At the top of a router's welded steel ram sits a removable head plate, from which the ram's ball screw hangs. This part closes the ram and carries that plate.

1. The ram's inside measures 200 x 140 mm; its side walls end 1400 mm above the foot. The head plate's underside lies at 1406.5 mm.
2. The head plate covers 224 x 160 mm over the ram. It must sit square to the slide rails, and return to the same place after removal.
3. The screw's axis is 120 mm behind the ram's centre. It pushes the head plate up with 7.8 kN at peak.
4. Leads pass down through an opening in the head plate: 120 mm wide, from 52 mm ahead of the centre to 10 mm behind it.
5. 30 a year.

The push acts outside the ram, so it tries to peel the head plate off. That sets the fixing.

The cap is S235 plate, laser-cut to 200 x 140 mm and welded inside the walls. It starts at 20 mm. Once the ram is welded and stress-relieved, 2 mm is milled off its top, square to the rails. The finished top stands 6.5 mm above the side walls, so the cutter runs clear and the head plate touches only this face.

Four M10 threads sit at 160 x 90 mm. With the head plate tipping about the cap's front edge, each rear screw takes about 6.2 kN. The 18 mm left gives them 1.8 diameters of thread.

Two 8 mm dowel holes, staggered front to back, fix the position. The lead opening matches the one above, with 12 mm corners.

The part in FreeCAD (millimetres):

```python
"""Ram cap, as finished. Its top lies on z = 0, 1406.5 above the ram's foot; x and y count from the ram's centre, with +y to the back."""

import FreeCAD as App
import Part
from FreeCAD import Vector


def pair(half, mid=0):
    return [mid - half, mid + half]


LEAD_IN = 0.5
SEAT, SHORT_SEAT = 3, 2
RAM_W = 224
RAM_D = 160
RAM_SIDE_T = 15
RAM_WEB_T = 12
RAM_CAP_T = 20 - SHORT_SEAT
RAM_FLANK, RAM_FACE = RAM_W / 2 + SEAT, RAM_D / 2 + SHORT_SEAT
RAM_IN_W, RAM_IN_D = 2 * (RAM_FLANK - RAM_SIDE_T), 2 * (RAM_FACE - RAM_WEB_T)
HEAD_BOLTS, HEAD_DOWELS, LEAD_WAY = (pair(80), pair(45)), [(-80, -20), (80, 20)], (pair(60), (-52, 10))


def tapped(size, x, y, depth):
    return Part.makeCylinder(size / 2, depth, Vector(x, y, -depth))


def reamed(diameter, x, y, depth):
    radius = diameter / 2
    hole = Part.makeCylinder(radius, depth, Vector(x, y, -depth))
    lead_in = Part.makeCone(radius - 1, radius + LEAD_IN, 1 + LEAD_IN, Vector(x, y, -1 - LEAD_IN))
    return hole.fuse(lead_in)


def patch(us, vs, radius, depth):
    block = Part.makeBox(us[1] - us[0], vs[1] - vs[0], depth, Vector(us[0], vs[0], -depth))
    corners = [e for e in block.Edges if e.BoundBox.ZLength > depth / 2]
    return block.makeFillet(radius, corners)


# its top is cut square to the rails after welding
cap = Part.makeBox(RAM_IN_W, RAM_IN_D, RAM_CAP_T, Vector(-RAM_IN_W / 2, -RAM_IN_D / 2, -RAM_CAP_T))
cap = cap.cut(patch(*LEAD_WAY, 12, RAM_CAP_T))
for x in HEAD_BOLTS[0]:
    for y in HEAD_BOLTS[1]:
        cap = cap.cut(tapped(10, x, y, RAM_CAP_T))
for x, y in HEAD_DOWELS:
    cap = cap.cut(reamed(8, x, y, RAM_CAP_T))

result = cap.removeSplitter()
Part.show(result)
```
